Yearly we need 300 bodies for a cloud-shaped light on the side of a kiosk. The body holds a glowing face away from the cabinet wall and keeps light from leaking out sideways.

Datum: on the wall's outer face, x right, y up. The wall is 1.2 mm steel, with 4.5 mm holes at (±60, 0). A 1 W LED module, 20 mm across and 4 mm thick, is stuck to the wall at (0, 0). The face is 3 mm acrylic, bonded on in front. Its outline joins a bar of radius 57 between (±40, 0) with circles of radius 33 at (-86, 0), (-45, 52), (38, 56), (86, 8), (55, -48) and (-35, -56).

The one LED should light the face without a hard spot. Passers-by will brush against it. No visible fixings, please.

A 30 mm block of dark acrylic, routed to the cloud's outline, makes the whole body in one piece and bonds well to a face of the same material. The outline stands 1 mm outside the face all round, so small bonding errors don't show. The notches between the lobes are rounded to 4.5 mm, so an 8 mm cutter can follow them.

The through opening follows the outline and leaves a wall of 6 mm, so the sides stay dark. It lies behind about seven eighths of the face; only the bonded rim, 5 mm wide and 3 mm at the notches, has dark acrylic behind it. A plain opening of 90 × 90 mm would lie behind only about a quarter of the face, and the lobes would reach up to 74 mm beyond it.

Two blind M4 threads, 10 mm deep, at x = ±60 take screws from inside the cabinet. An M4 × 10 through the wall engages 8.8 mm. Each thread sits in a tongue, 12 mm wide and 14 mm high, that reaches in from the cloud's end. The corners at its root are rounded to 4.5 mm for the same cutter. Up to the tongues' height the body's wall is 7 mm thick, so the cutter's deeper pass stays clear of the finished wall in front.

The depth puts the face 26 mm in front of the module, which is too close for one LED: 45 mm aside, the face gets only about a sixteenth of the light in its middle, so a hard spot shows. The designer of the cabinet's lights is therefore asked for LED tape on the wall in its place, in six rows 25 mm apart, the first ones 12.5 mm above and below the threads. That is about 0.75 m, or 5 W at 6.5 W/m.

The face lies 28 mm in front of the tape. A long row's light falls with the cube of the distance. With the light straight above a single row as 1, the six rows give 2 × (0.76 + 0.21 + 0.07) = 2.1 midway between the first two, and 1 + 2 × (0.42 + 0.12) + 0.04 = 2.1 above either of them, so no hard spot shows. A tongue hides one row from the face above it, save for a strip about 5 mm wide along its middle. Near the cloud's end, where the other four rows hardly reach, that row is up to 0.68 / (0.68 + 0.84) = 45% of the light, so a soft brighter line can show above each tongue. Towards the lobes' edges the light fades to a third or less, but softly.

The front edge stands 1 mm outside the face, where passers-by brush against it, so it is rounded to 0.5 mm. The face's designer is asked to round the face's front edge likewise.

CAD program (CadQuery, mm):

```python
"""Cloud box."""

import cadquery as cq

THICK = 30
SCREWS = [(-60, 0), (60, 0)]
PITCH = 0.7  # M4

CLOUD_LOBES = [(-86, 0), (-45, 52), (38, 56), (86, 8), (55, -48), (-35, -56)]
BLEND = 4.5  # rounds the notches between the lobes for the router

CLOUD_WALL, TONGUE = (6, 7), (12, 14)  # the wall in front of the tongues and beside them; the tongues' width and height

# Lobes run together, larger by the blend, with their top at z = 0
lobes = cq.Workplane("XY").slot2D(80 + 2 * (58 + BLEND), 2 * (58 + BLEND)).extrude(-THICK)
for x, y in CLOUD_LOBES:
    lobes = lobes.union(cq.Workplane("XY").center(x, y).circle(34 + BLEND).extrude(-THICK))
rim = lobes.faces(">Z").wires().val()


def opening(wall):
    """The cloud's outline, moved in by a wall."""
    return cq.Workplane("XY").add(rim).toPending().offset2D(-(BLEND + wall))


body = opening(0).extrude(THICK)
body = body.faces(">Z").edges().fillet(0.5)  # passers-by brush against it

# a tongue from each end carries the thread
tongues = (
    cq.Workplane("XY")
    .pushPoints([(1.5 * x, y) for x, y in SCREWS])
    .slot2D(60 + TONGUE[0], TONGUE[0])
    .extrude(THICK)
)
pocket = (
    opening(CLOUD_WALL[1])
    .extrude(THICK)
    .cut(tongues)
    .edges("|Z")
    .filter(lambda e: abs(e.Center().x) > 100 and abs(e.Center().y) < 7)
    .fillet(4.5)  # the tongues' roots, for the router
)
body = body.cut(pocket)
body = body.cut(opening(CLOUD_WALL[0]).extrude(THICK).translate((0, 0, TONGUE[1])))

# Blind metric threads, with the tap drill three pitches deeper
threads = cq.Workplane("XY").pushPoints(SCREWS).circle(4 / 2).extrude(10)
drills = cq.Workplane("XY").pushPoints(SCREWS).circle((4 - PITCH) / 2).extrude(10 + 3 * PITCH)

result = body.cut(threads).cut(drills)
```
